This is the cover for the right side of a robot's chest, round the shoulder. Distances in mm: "out" is from the robot's mid-plane to its right, y rear and z up from the hip axis.

1. It is screwed to a frame plate whose face is 135 out, with M3 threads at (y, z) = (-27, 692), (-54, 601), (89, 692), (112, 590).
2. The shoulder drive, 92 in diameter, comes through at y 31, z 648. Its turning face is 213 out. The arm's bracket is screwed there and sweeps a radius of 51.
3. A 5 mm cable leaves the chest beside the drive.
4. White plates go on later and cover most of its edges: front and back ones end 188 out, and the rib plate's top is at z 497. The front one's lower edge slants from z 555 at 186 out to z 484 at 85 out. Their outer surface, carried on over the side, would be 209 out there, and they are 2.5 thick.
5. A dark chest cover ends 178 out. We need 20 a year.

Round the shoulder, the opening has to pass a 92 mm drive and a 5 mm cable beside it. A bore of 109 mm leaves 8.5 mm all round, enough for the cable. A raised collar frames the bore and ends level with the drive's turning face, 213 mm out, so it hides the case while the bracket turns clear outside it.

The skin lies 2.8 mm below the white plates' surface and starts 179 mm out, so they overlap it by 9 mm at front and back. Its foot at z 490 goes 7 mm under the rib plate. The front plate's lower edge crosses the skin's front edge at z 550. From there down to z 497 that edge shows, 1 mm from the dark chest cover, so it is sanded and painted like the face. The other edges are covered and need no finish.

Four bosses of 11 mm reach in to the frame plate. Short M3 screws seat there on 3 mm floors.

Sintered PA12 with a 2.5 mm wall gives collar, facets and bosses in one piece, with no tool to pay off. It is painted dark.

The model, in build123d:

```python
"""Right flank."""

import math
from functools import cache
from build123d import *

SHOULDER_Y = 31
SHOULDER_Z = 648
CLEAR = {2.5: 2.9, 3: 3.4, 4: 4.5, 5: 5.5, 6: 6.6}
CAGE_OUT = 135
WALL = 2.5
BOSS_D = 11
WELL_D = 6.6
BOSS_FLOOR = 3
TORSO_BACK = 168
ARMOUR = 2.8                                  # the white plates lie this far outside the dark ones
TORSO_FACETS = [
    [(0, -55, 750), (0, 100, 764), (90, 100, 764)],             # top
    [(0, -176, 622), (90, -176, 622), (0, -72, 748)],           # yoke
    [(0, -176, 622), (90, -176, 622), (0, -171, 484)],          # chest
    [(0, -171, 484), (90, -171, 484), (0, -122, 372)],          # midriff
    [(104, -176, 622), (88, -171, 484), (190, -137, 630)],       # chest wing
    [(104, -176, 622), (190, -137, 630), (188, -62, 738)],       # yoke wing
    [(88, -171, 484), (188, -130, 555), (82, -122, 372)],       # band wing
    [(180, -92, 492), (88, -112, 372), (152, -52, 372)],        # rib corner
    [(190, -137, 630), (209, -98, 631), (188, -131, 555)],      # flank bevels
    [(190, -137, 630), (209, -98, 631), (188, -62, 738)],
    [(172, -55, 752), (172, 100, 766), (209, 83, 726)],
    [(209, 0, 565), (209, 90, 565), (209, 0, 700)],             # flank
    [(209, 0, 565), (209, 90, 565), (181, 0, 400)],             # ribs
    [(181, 0, 400), (181, 90, 400), (152, 0, 350)],
    [(0, 106, 764), (90, 106, 764), (0, 168, 712)],             # back
    [(0, TORSO_BACK, 706), (90, TORSO_BACK, 706), (0, TORSO_BACK, 480)],
    [(0, 168, 480), (90, 168, 480), (0, 148, 340)],
    [(165, 168, 700), (165, 168, 560), (209, 120, 560)],
    [(165, 168, 560), (209, 120, 560), (130, 150, 372)],
    [(0, 0, 300), (90, 0, 300), (0, 90, 300)]]
FLANK_BOSSES = [(-27, 692), (-54, 601), (89, 692), (112, 590)]
FLANK_EDGE = 179
FLANK_FOOT = 490
SHOULDER_RING = (108, 136, 213)               # bore, outside, face
AXES = {"x": Vector(1, 0, 0), "y": Vector(0, 1, 0), "z": Vector(0, 0, 1)}
FAR = 1000


def outline(corners):
    """A sketch through corners (u, v), or (u, v, radius) where they are rounded."""
    points, runs = [Vector(c[0], c[1]) for c in corners], []
    for k, corner in enumerate(corners):
        p, r = points[k], corner[2] if len(corner) > 2 else 0
        a, b = (points[k - 1] - p).normalized(), (points[(k + 1) % len(points)] - p).normalized()
        half = math.radians(a.get_angle(b)) / 2
        runs.append((p + a * r / math.tan(half), p + (a + b).normalized() * (r / math.sin(half) - r), p + b * r / math.tan(half)) if r else (p,))
    return joined(runs)


def joined(runs):
    """Corner points and three-point arcs, closed by lines."""
    edges = []
    for run, following in zip(runs, [*runs[1:], runs[0]]):
        if len(run) == 3:
            edges.append(Edge.make_three_point_arc(*run))
        if (following[0] - run[-1]).length > 1e-6:
            edges.append(Edge.make_line(run[-1], following[0]))
    return Face(Wire(edges))


def disc(d, u=0, v=0):
    return Face(Wire.make_circle(d / 2, Plane(origin=(u, v, 0))))


def panel(u0, u1, v0, v1, r=0):
    return outline([(u0, v0, r), (u1, v0, r), (u1, v1, r), (u0, v1, r)])


def across(axis, at):
    """The sketch plane square to an axis: it carries (y, z), (x, z) or (x, y)."""
    return {"x": Plane.YZ.offset(at), "y": Plane.XZ.offset(-at), "z": Plane.XY.offset(at)}[axis]


def prism(axis, start, end, sketch):
    return Solid.extrude(across(axis, start) * sketch, AXES[axis] * (end - start))


def pad(axis, start, end, *sketches, mode=Mode.ADD):
    extrude([across(axis, start) * s for s in sketches], amount=end - start, dir=AXES[axis], mode=mode)


def pocket(axis, start, end, *sketches):
    pad(axis, start, end, *sketches, mode=Mode.SUBTRACT)


def trim(axis, sketch):
    pad(axis, -FAR, FAR, sketch, mode=Mode.INTERSECT)


def holes(axis, start, end, d, spots=((0, 0),)):
    pocket(axis, start, end, *[disc(d, *spot) for spot in spots])


def spun(corners, at=Location()):
    """A body of revolution about z, from corners (radius, z, rounding)."""
    return at * Solid.revolve(Plane.XZ * outline(corners), 360, Axis.Z)


def faceted(facets, blend, grow=0):
    """A symmetric body bounded by flat facets, with all edges blended; grow moves its whole surface outward."""
    facets = [[Vector(side * x, y, z) for x, y, z in facet] for facet in facets for side in (1, -1)]
    middle = sum((p for facet in facets for p in facet), Vector()) / (3 * len(facets))
    core = Solid.make_box(FAR, FAR, FAR, Plane(middle - Vector(FAR, FAR, FAR) / 2))
    for k, (a, b, c) in enumerate(facets):
        normal = (b - a).cross(c - a).normalized()
        normal *= math.copysign(1, normal.dot(a - middle))
        if k % 2 == 0 or abs(normal.X) > 1e-6:
            core = core.split(Plane(a - normal * blend, z_dir=normal), Keep.BOTTOM)
    return core.offset_3d([], blend + grow, kind=Kind.ARC)


def screw_bosses(skin, axis, seat, way, spots):
    """Bosses from a seat on the frame out to the skin, each with a well for an M3 button head."""
    add([prism(axis, seat, seat + way * 150, disc(BOSS_D, *spot)) & skin for spot in spots])
    holes(axis, seat - way, seat + way * 150, CLEAR[3], spots)
    holes(axis, seat + way * BOSS_FLOOR, seat + way * 150, WELL_D, spots)


def mirrored(left):
    with BuildPart() as piece:
        add(left)
        mirror(about=Plane.YZ, mode=Mode.REPLACE)
    return piece.part


@cache
def torso_body(grow):
    return faceted(TORSO_FACETS, 15, grow)


@cache
def underlay():
    return torso_body(-ARMOUR) - torso_body(-ARMOUR - WALL)


@cache
def make_left_flank():
    bore, outside, face = SHOULDER_RING
    at = Pos(0, SHOULDER_Y, SHOULDER_Z) * Rot(0, 90, 0)
    with BuildPart() as flank:
        add(underlay())
        trim("y", panel(FLANK_EDGE, FAR, FLANK_FOOT, FAR))
        add(spun([(bore / 2, face - 10), (outside / 2 + 2, face - 8), (outside / 2 - 3, face, 2), (bore / 2 + 5, face, 2)], at))
        holes("x", CAGE_OUT, FAR, bore + 1, [(SHOULDER_Y, SHOULDER_Z)])
        screw_bosses(torso_body(-ARMOUR - 1), "x", CAGE_OUT, 1, FLANK_BOSSES)
    return flank.part


@cache
def make_right_flank():
    return mirrored(make_left_flank())


result = make_right_flank()
```
